- Two of these stand a 6.4 kg liquid manifold on a machine deck, one at each end of its header. 200 a year.
- Datum: deck surface, header end face, middle of the header's depth.
- Deck: four M4 screws with 7 mm heads on a 38 mm square, centred 27.5 mm outward from the end face.
- Header: underside 124 mm up, top 200 mm up. Four M4 screws, 42 mm apart across and 27.5 mm in height, centred 179.5 mm up.
- On that centre a pipe fitting's flange, 31.8 mm square with R15 lower corners, stands 2.7 mm out of the end face. A retainer plate clamps over it and the leg. The flange's lowest 3 mm stays flush with the end face, and the leg must hold it there.
- The leg goes on after flange and screws are joined to the retainer.
- Pressure pushes the fitting outward with 218 N.
- The retainer carries the earth terminal.
- Room: 72 mm outward, 160 mm deep; a nut turns 0.65 mm inside the end face.

The weight is slight, 6.4 × 9.81 / 2 = 31 N a leg, so the fitting and the deck holes set the shape. It is 304 sheet, laser cut, bent once and powder coated, with bare metal where the retainer clamps it for earthing.

- At 2.5 mm thick it leaves the flange 0.2 mm proud, so the retainer springs onto the flange before it meets the leg.
- The opening is 32.6 mm wide and open at the top. Its floor lies 13.3 mm below the fitting's axis and the flange reaches 15.9 mm, so the leg hooks 2.6 mm of it.
- The screw slots are 7 mm long. The leg passes over the flange while low, then slides up 2.5 mm in front of the toe.
- The foot turns outward to reach the deck holes. The bend ends 5 mm from the end face, exactly where the nearest 7 mm screw heads begin, so they sit flat. The two holes for these screws start only 1.25 mm beyond the bend, which would pull them oval, so they are not laser cut but drilled from below after bending.
- The leg is symmetrical about its middle, so one shape serves both ends.

The model, in build123d:

```python
"""Leg."""

from build123d import *

SCREW_HOLE = 4.5
CUT_PLAY = 0.6
HEADER_H = 76
HEADER_Z = 124
GALLERY_Z = 55.5
FLANGE_D = 32
SCREW_ROWS = 27.5
LEG_HOLE = FLANGE_D + CUT_PLAY
LEG_T, LEG_W, LEG_R, LEG_SCREWS = 2.5, 52, 2.5, 42
LEG_SLIDE = 2.5  # between the centres of the screw slots' round ends
FOOT_L, FOOT_HOLES, FOOT_HOLES_X = 51, 38, 27.5
END_FLANGE_R, TOE = 15, 3  # below, where the retainer is open, the flange is round and hooks behind the leg


def grid(a, b, x=0, y=0):
    return [(x + i * a / 2, y + j * b / 2) for i, j in ((-1, -1), (1, -1), (1, 1), (-1, 1))]


with BuildPart() as leg:
    with BuildSketch(Plane.XZ) as section:
        top = HEADER_Z + HEADER_H
        Polygon((0, 0), (FOOT_L, 0), (FOOT_L, LEG_T), (LEG_T, LEG_T), (LEG_T, top), (0, top), align=None)
        fillet(section.vertices().sort_by_distance((LEG_T, LEG_T, 0))[0], LEG_R)
        fillet(section.vertices().sort_by_distance((0, 0, 0))[0], LEG_R + LEG_T)
    extrude(amount=LEG_W / 2, both=True)
    with BuildSketch(Plane.YZ), Locations((0, HEADER_Z + GALLERY_Z)):
        # The leg passes over flange and screws, then slides up in front of the toe
        with Locations((0, TOE + LEG_HOLE / 2)):
            RectangleRounded(LEG_HOLE, 2 * LEG_HOLE, END_FLANGE_R)
        with Locations((0, LEG_SLIDE / 2)), GridLocations(LEG_SCREWS, SCREW_ROWS, 2, 2):
            SlotCenterToCenter(LEG_SLIDE, SCREW_HOLE, rotation=90)
    extrude(amount=LEG_T, mode=Mode.SUBTRACT)
    with Locations(*grid(FOOT_HOLES, FOOT_HOLES, FOOT_HOLES_X)):
        Hole(SCREW_HOLE / 2)

result = leg.part
```
